- Holds a drone's landing leg in a half-round saddle at the end of a cross brace.
- Datum: the leg's axis, y pointing away from the saddle.
- Leg: aluminium tube of 18 mm outside, wall 1.5 mm, not to be drilled or dented.
- Saddle: ends at y = -0.4, with M3 threads at x = ±14.5, at least 8 mm deep.
- Together the pair must not slide under 76 N along the leg, nor open under 95 N outward. The screws are tightened to 0.5 N m, 830 N each.
- It is fitted and removed with the leg in place.
- Outdoors, 1,200 a year.

A half hoop with two ears can be put on from the side, with the leg already standing. I profile it from 10 mm flat bar in 6061 and drill the ears in a jig, which needs no bending tool and gives a true 18 mm bore that does not dent the tube.

It starts 0.4 mm from the axis. With the saddle's own 0.4 mm, a gap of 0.8 mm remains for the screws to close on the tube.

The screws set the stress, as their 830 N each is far more than the leg's 95 N. The hoop is 3.5 mm thick. If it took the screw's whole 3.75 mm offset, it would see 152 MPa of bending and 24 MPa of pull, still below the 240 MPa yield. The ears are 8 mm tall and barely bend, at 16 MPa. A 1.6 mm fillet eases the corner between ear and hoop.

The model, in build123d:

```python
"""Leg strap."""

from build123d import *

M3_CLEAR = 3.4
STRAP_GAP = 0.4
STRAP_W, STRAP_T, EAR_T, EAR_OUT, EAR_END = 10, 3.5, 8, 5.5, 3.5
LEG_D = 18


def facing(point, way):
    """The place whose z points along way."""
    return Plane(point, z_dir=way).location


diameter = LEG_D

r = diameter / 2
with BuildPart() as part:
    with BuildSketch() as plan:
        Circle(r + STRAP_T)
        Rectangle(2 * (r + EAR_OUT + EAR_END), 2 * (STRAP_GAP + EAR_T))
        fillet(plan.vertices().filter_by(lambda v: abs(v.X) < r + STRAP_T - 0.01 and v.Y > 1), 1.6)
        Circle(r, mode=Mode.SUBTRACT)
        with Locations((0, STRAP_GAP)):
            Rectangle(4 * diameter, diameter, align=(Align.CENTER, Align.MAX), mode=Mode.SUBTRACT)
    extrude(amount=STRAP_W / 2, both=True)
    with Locations(*[facing((s * (r + EAR_OUT), 0, 0), (0, 1, 0)) for s in (1, -1)]):
        Hole(M3_CLEAR / 2)

result = part.part
```
